This part clamps a robot's fixed wheel axle up against its suspension lever and carries the parking brake. Once it is undone, wheel, motor and brake must drop out together. Heights are from the axle's centre, in mm.
- Axle: 16 diameter, flats 14 apart at top and bottom, 25 long.
- Lever above: seat at +7, in a recess 100.1 long whose walls reach down to +2; two M8 threads, 17 either side of the axle.
- Brake, 96 diameter: bolts to the outboard face with two M4 screws, 43 either side of the axle at its height. It brakes with 8 N m.
- Wheel shock 750 N, 76.5 outboard of the clamp's middle.
- It leaves through a floor opening 110 long.
- 300 a year.

The cap must grip the axle, not the lever. Its slot holds the lower flat while its top stays 0.5 mm below the upper one, so the axle is clamped before cap and lever touch.

Two M8 screws at 10 N m pull about 6.2 kN each. Over half the 25 mm width, 12.5 kN resists 156 N m of tilting; the wheel's shock brings 57 N m. The metal under the axle is 14.5 mm thick. Bent between the screws it sees about 120 MPa, well inside what 6061-T6 aluminium bears.

The body is 100 mm long and fits the lever's recess with 0.1 mm play, which holds it fore and aft. The brake's torque tries to rock the cap on the axle's lower flat. That flat is 7.7 mm wide, and over half of it 12.5 kN resists 48 N m; the brake brings 8 N m. M4 threads 12 mm deep hold the brake. Milling suits the shape: outline and brake holes from the brake's side, then slot and screw holes from above.

The part in CadQuery (millimetres):

```python
"""Axle cap. Cradles the axle and carries the brake, so that wheel, motor and brake leave the suspension lever (the rocker) downward as one.

z = 0 is the cap's underside; the axle's centre lies at z = 21.5, and the brake's side faces +X."""

import cadquery as cq

WHEEL_D = 165
AXLE_Z = WHEEL_D / 2
BRAKE_SCREWS = 86
BRAKE_THREAD = 12
ROCKER_T = 25
AXLE_D = 16
AXLE_FLATS = 14
CAP_SEAT, CAP_L, CAP_H, CAP_R, CAP_SCREWS = AXLE_Z + AXLE_FLATS / 2, 100, 28, 2, 34
CAP_GAP = 0.5
CAP_PLAY = 0.1
CAP_Z = CAP_SEAT - CAP_GAP - CAP_H
CLEAR = {3: 3.4, 4: 4.5, 5: 5.5, 6: 6.6, 8: 9}


def axle_cap_outline():
    half = [(CAP_SCREWS / 2 + 10, 0), (CAP_L / 2, CAP_H / 2), (CAP_L / 2, CAP_H)]
    return cq.Workplane("YZ").polyline(half + [(-y, z) for y, z in half[::-1]]).close()


axle = AXLE_Z - CAP_Z
cap = (
    axle_cap_outline()
    .extrude(ROCKER_T / 2, both=True)
    .edges("|X")
    .fillet(CAP_R)
    .cut(cq.Workplane("XY", origin=(0, 0, axle)).box(ROCKER_T, AXLE_D + CAP_PLAY, AXLE_FLATS))
    .copyWorkplane(cq.Workplane("XY", origin=(0, 0, CAP_H)))
    .rarray(1, CAP_SCREWS, 1, 2)
    .hole(CLEAR[8])
    .copyWorkplane(cq.Workplane("YZ", origin=(ROCKER_T / 2, 0, axle)))
    .rarray(BRAKE_SCREWS, 1, 2, 1)
    .cboreHole(3.3, 4, BRAKE_THREAD)
)

result = cap
```
